Design the long member that joins two pivot eyes in the swinging beam of a refuse truck's cart-lifting arm. Two run side by side, their centre planes 244 mm apart.

Take the lower pin's centre as datum. The upper pin is parallel to it, 1,595 mm away. Both eyes are round, 120 mm outside diameter and 86 mm long, centred on the member, and will be welded to its ends. A cross plate is welded to its upper face, and a stop block to its inner side about 220 mm short of the upper pin. The member swings in a channel 94 mm wide.

In daily work it carries up to 54 kN of compression. If the arm overruns, the stop block bends it in the plane of swing with 9.5 kN m near the block. It works outdoors, painted with the finished beam. Quantity: 1,200 a year.

The overrun sets the size, since the daily 54 kN is only about 19 MPa. Bending acts in the plane of swing, so I stand a rectangular tube on edge: 100 × 50 mm with a 12 mm wall, in S355. Its section modulus is about 55,000 mm³ with the rounded corners counted, and 9.5 kN m gives about 170 MPa, half the yield.

A closed tube also resists twist and offers flat faces for the cross plate and the stop block. At 50 mm wide it leaves 22 mm to each wall of the channel.

The tube is sawn, then each end is milled to a 60.2 mm radius about its pin. The eye of 60 mm radius drops in with 0.2 mm to spare, and the weld follows a close, even joint. The outer faces stop 36 mm from each pin centre, so the tube is 1,523 mm long overall.

The part in FreeCAD (millimetres):

```python
"""Leg."""

import FreeCAD as App
import Part
from FreeCAD import Vector
from math import sqrt

BEAM_LENGTH = 1595
WELD_GAP = 0.4
LEG_BOSS_OD = 120
LEG = (100, 50, 12)  # w, h, wall


def corner_radius(wall):
    return min(1.5 * wall, 16)


def rounded_bar(start, end, w, h, radius):
    bar = Part.makeBox(end - start, w, h, Vector(start, -w / 2, -h / 2))
    return bar.makeFillet(radius, [e for e in bar.Edges if e.BoundBox.XLength > 1])


def cope_depth(w, od):
    """How near the pin's centre the tube's outer faces come."""
    return round(sqrt(((od + WELD_GAP) / 2) ** 2 - (w / 2) ** 2)) + 2


w, h, wall = LEG
length = BEAM_LENGTH
first = LEG_BOSS_OD
second = LEG_BOSS_OD

start, end = cope_depth(w, first), length - cope_depth(w, second)
outer = rounded_bar(start, end, w, h, corner_radius(wall))
inner = rounded_bar(start, end, w - 2 * wall, h - 2 * wall, corner_radius(wall) - wall)
part = outer.cut(inner)
for x, od in ((0, first), (length, second)):
    eye = Part.makeCylinder((od + WELD_GAP) / 2, 2 * h, Vector(x, 0, -h))
    eye.rotate(Vector(x, 0, 0), Vector(0, 0, 1), 90)  # keeps the cylinder's seam clear of the tube
    part = part.cut(eye)

result = part
Part.show(result)
```
